We need a corner piece that joins a rover's deck to its side wall, and its floor to the same wall in the same way. Deck and wall meet at a right angle; measure from that corner. Each takes two #6-32 screws, set diagonally 6.92 mm either way from a point 19.05 mm from the corner. At the front, a control panel is screwed to the piece as well, on a face parallel to the deck and 38.1 mm below it.

The same piece also ties the two side members of each suspension arm. There it fills a 38.1 mm space and takes screws 9.78 mm either side of its centre, on both faces.

If someone lifts the loaded rover by its deck, each corner sees 35 N. Use is dry and dusty. One rover a year takes eight.

Three faces are wanted: one on the wall, one under the deck and one 38.1 mm below it. A 38.1 mm square channel has exactly these, so I saw a 38.1 mm length from 6063-T6 extrusion and drill it. The open side lets nuts or a threaded plate in behind the screws.

The two uses need different screw positions. Eight 3.7 mm holes on a 9.78 mm radius serve both the diagonal pairs and the tie's straight pairs, on every face, so either end can face forward. Each face also has a 12.9 mm centre hole and four outer holes, as in the rest of the channel pattern.

The wall is 1.6 mm. Lifting bends the flange at its root: 35 N x 18.3 mm over 38.1 x 1.6² / 6 = 16.3 mm³ gives about 40 MPa, well inside what 6063-T6 bears. The sawn and drilled edges are deburred, as leads run nearby.

CAD program (CadQuery, mm):

```python
"""Channel bracket. The origin is its middle, 19.05 mm from both deck and wall; the web, on top here, goes on the wall."""

import cadquery as cq

GRID = 38.1
PITCH = GRID / 2                    # large holes along a channel; also half a channel's width
WALL = 1.6
INSIDE = PITCH - WALL
LARGE = 12.9                        # passes 1/2 inch tube
SMALL = 3.7
HUB_R = 9.78                        # 0.770 inch hub circle

# Large and small holes of one face of a channel
holes = (
    cq.Sketch()
    .circle(LARGE / 2)
    .parray(HUB_R, 0, 360, 8)
    .circle(SMALL / 2)
    .reset()
    .parray(PITCH, 45, 360, 4)
    .circle(SMALL / 2)
    .reset()
)

web_holes = cq.Workplane("XY", origin=(0, 0, INSIDE - 1)).placeSketch(holes).extrude(WALL + 2)
side_holes = cq.Workplane("XZ").placeSketch(holes).extrude(GRID, both=True)

result = (
    cq.Workplane("XY")
    .box(GRID, GRID, GRID)
    .cut(cq.Workplane("XY").box(GRID, 2 * INSIDE, GRID).translate((0, 0, -WALL)))
    .cut(web_holes)
    .cut(side_holes)
)
```
